The robot's hand rolls in a round housing that has to hang on the side of its wrist drum. You're making the link between them, 30 a year.

Zero is the roll axis, level with the drum's flat. That flat runs from x −96 to −42.5, is 56 wide, and has M5 threads at x −62 and −82, y ±21, and 4 mm dowels at x −72, y ±21.

The housing's end face is at height 12: 82 outside, 70.6 bore, eight M3 threads on a 76.3 circle from 22.5°. Cable loops inside it hang down to height 7.

A 4 mm cable comes out of a slot in the flat, x −89 to −61 at y −8.8, and must reach the housing's inside without meeting rain. Worst load: 260 N along x, 460 above the flat.

Drum and housing lie side by side, so this is a 12 mm plate: an 82 mm disc under the housing and a 56 mm wide arm over the flat, joined by 9 mm radii. I mill it from 6061-T6 in three set-ups.

The side load bends it by 260 × 0.46 = 120 N m. At the first pair of screws, where their holes and the cable's pocket leave a section modulus of about 840 mm³, that gives 120,000 / 840 = 143 MPa, about half of yield. Four counterbored M5 screws hold the arm and the dowels locate it.

On the disc, a 70.4 spigot centres the housing, and a 64 mm recess leaves a 5 mm floor under the cable loops.

The cable stays inside the metal. It enters a pocket over the drum's slot and turns into a 5 mm hole that runs to the recess. That hole can only be drilled from the tail, so its mouth is threaded M6 for a plug. Bare metal faces would let water creep in, so both joints get sealant. The housing goes onto the plate first, because its screws come from below and the drum runs on under the disc; then the plate goes onto the flat.

The part in build123d (millimetres):

```python
"""Wrist bracket. x and y start from the roll axis; the drum's flat is at z = 40, so every z here is 40 more than the brief's height."""

import math
from dataclasses import dataclass
from build123d import *

WHEEL_PLAY = 0.2  # clearance of a wheel on its hub, or of a milled pilot
REAMED = 0.03  # clearance of a small reamed hole
LEAD_IN = 0.5
PITCH = {3: 0.5, 4: 0.7, 5: 0.8, 6: 1.0, 8: 1.25, 10: 1.5, 12: 1.5}  # ISO 261
CLEAR = {3: 3.4, 4: 4.5, 5: 5.5, 6: 6.6, 8: 9, 10: 11}  # ISO 273 medium
COUNTERBORE = {3: 6.2, 4: 7.8, 5: 9.4, 6: 11, 8: 14}
SUNK_HEAD = {3: (6.72, 2), 4: (8.96, 2.5), 5: (11.2, 3), 6: (13.44, 4)}  # ISO 10642: head, key
DOWEL_D = 4
WASHER_T = 1
FLIP = Rot(180, 0, 0)
ON = (Align.CENTER, Align.CENTER, Align.MIN)
UNDER = (Align.CENTER, Align.CENTER, Align.MAX)


@dataclass(eq=False)
class Screws:
    """A pattern of like screws. Each seat lies under a head, with z pointing out of the work; grip is the clamped length.

    sheet: the thickness of a sheet too thin to tap, which has nuts behind it. washer: the piece under each head.
    Every screw without a lock nut gets medium thread lock, which also seals it.
    """
    m: int
    length: int
    grip: float
    seats: list
    head: str = "Cap"
    sheet: float = 0
    washer: str = ""
    washer_t: float = WASHER_T

    @property
    def name(self):
        return f"{self.head} screw M{self.m}x{self.length}"


def polar(r, angle):
    return r * math.cos(math.radians(angle)), r * math.sin(math.radians(angle))


def spread(count, start=0.0):
    return [start + 360 * k / count for k in range(count)]


def spots(points, z, down=False):
    return [Pos(x, y, z) * (FLIP if down else Pos()) for x, y in points]


def grid(xs, ys, z, down=False):
    return spots([(x, y) for x in xs for y in ys], z, down)


def circle(pcd, angles, z, down=False):
    return spots([polar(pcd / 2, a) for a in angles], z, down)


def frame(origin, x, z):
    return Location(Plane(origin, x_dir=x, z_dir=z))


def within(place, seats):
    return [place * seat for seat in seats]


LIP = 1.5
LEAD_WAY, LEAD_SLOT = (30.5, 8.8), (-31, 28, 7)  # the arm cable's gallery and slot in the drum, from the drum's own zero; used here are only the 8.8 to the side and the slot's width, 7
BRACKET, BRACKET_WIDTH, BRACKET_REACH = (40, 52), 56, 92
BRACKET_SCREWS = Screws(5, 16, 7, grid((-62, -82), (-21, 21), BRACKET[0] + 7))
BRACKET_DOWELS = grid((-72,), (-21, 21), BRACKET[0])
BRACKET_WAY = frame((-BRACKET_REACH, -LEAD_WAY[1], 47.6), (0, 1, 0), (-1, 0, 0))  # the cable's way, drilled from the tail
WAY_D, WAY_PLUG = 5, Screws(6, 8, 0, [BRACKET_WAY])  # a screw plug, set in thread sealant, closes its mouth
BRACKET_POCKET, BRACKET_POCKET_TOP = (-62, 34), 50.5  # middle and length
ROLL_D = 82
ROLL_BORE = 70.6
ROLL_BACK_SCREWS = Screws(3, 20, BRACKET[1] - BRACKET[0], circle(76.3, spread(8, 22.5), BRACKET[0], down=True))


def section(*points, hollow=False, edge=LEAD_IN):
    """Half section through (diameter, z) corners. The metal's square outside edges are broken; hollow: the section is of a bore."""
    corners = [Vector(d / 2, z) for d, z in points]
    if sum(a.X * b.Y - b.X * a.Y for a, b in zip(corners, corners[1:] + corners[:1])) < 0:
        corners.reverse()
    outline = []
    for before, corner, after in zip(corners[-1:] + corners[:-1], corners, corners[1:] + corners[:1]):
        come, go = corner - before, after - corner
        turn = come.normalized().cross(go.normalized()).Z * (-1 if hollow else 1)
        if edge and turn > 0.999 and corner.X > 0 and min(come.length, go.length) > 2.8 * edge:
            outline += [corner - come.normalized() * edge, corner + go.normalized() * edge]
        else:
            outline.append(corner)
    with BuildSketch(Plane.XZ) as half:
        Polygon(*outline, align=None)
    return half.sketch


def bore(mouth, *steps):
    """A stepped bore from the face at z = mouth; each step is (diameter, z where it ends) and has a lead-in."""
    inward = math.copysign(LEAD_IN, steps[0][1] - mouth)
    points, z = [(0, mouth), (steps[0][0] + 2 * LEAD_IN, mouth)], mouth + inward
    for d, end in steps:
        points += [(d, z), (d, end)]
        z = end
    revolve(section(*points, (0, z), hollow=True), Axis.Z, mode=Mode.SUBTRACT)


def drill(seats, d, top, bottom):
    """Holes along each seat's axis, between two heights above it."""
    with Locations(*[seat * Pos(0, 0, bottom) for seat in seats]):
        Cylinder(d / 2, top - bottom, align=ON, mode=Mode.SUBTRACT)


def clearance(screws, at=Pos(), recess=0):
    seats = within(at, screws.seats)
    drill(seats, CLEAR[screws.m], 0.5, -screws.grip - 0.5)
    if recess:
        drill(seats, COUNTERBORE[screws.m], recess, 0)
    if screws.head == "Countersunk":
        head = SUNK_HEAD[screws.m][0]
        with Locations(*seats):
            Cone(screws.m / 2, head / 2, (head - screws.m) / 2, align=UNDER, mode=Mode.SUBTRACT)


def tap(screws, at=Pos(), through=0):
    """Threads for a pattern: right through a wall, or blind with room for the tap and its drill."""
    seats, pitch = within(at, screws.seats), PITCH[screws.m]
    drill(seats, screws.m, 0.5 - screws.grip, -screws.grip - through if through else -screws.length - 1.6 * pitch)
    if not through:
        drill(seats, round(screws.m - pitch + 0.01, 1), -screws.length, -screws.length - 3.4 * pitch)


def dowel_holes(seats, depth):
    drill(seats, DOWEL_D + REAMED, depth, 0)


def hollows(sketch):
    """The inside corners of a flat outline, where a cutter leaves its radius."""
    face = sketch.faces()[0]
    return [v for v in face.outer_wire().vertices()
            if sum(face.is_inside(Vector(v) + Vector(polar(0.2, a))) for a in spread(72, 1)) > 37]


with BuildPart() as bracket:
    with BuildSketch(Plane.XY.offset(BRACKET[0])) as outline:
        Circle(ROLL_D / 2)
        Rectangle(BRACKET_REACH, BRACKET_WIDTH, align=(Align.MAX, Align.CENTER))
        fillet(hollows(outline), 9)
    extrude(amount=BRACKET[1] - BRACKET[0])
    with Locations((0, 0, BRACKET[1])):
        Cylinder((ROLL_BORE - WHEEL_PLAY) / 2, LIP, align=ON)
    bore(BRACKET[1] + LIP, (64, BRACKET[0] + 5))
    clearance(BRACKET_SCREWS, recess=6)
    dowel_holes(BRACKET_DOWELS, BRACKET[1] - BRACKET[0])
    with BuildSketch(Plane.XY.offset(BRACKET[0])):
        with Locations((BRACKET_POCKET[0], -LEAD_WAY[1])):
            SlotOverall(BRACKET_POCKET[1], LEAD_SLOT[2])
    extrude(amount=BRACKET_POCKET_TOP - BRACKET[0], mode=Mode.SUBTRACT)
    drill([BRACKET_WAY], WAY_D, 0, -BRACKET_REACH)
    tap(WAY_PLUG)
    clearance(ROLL_BACK_SCREWS)

result = bracket.part
```
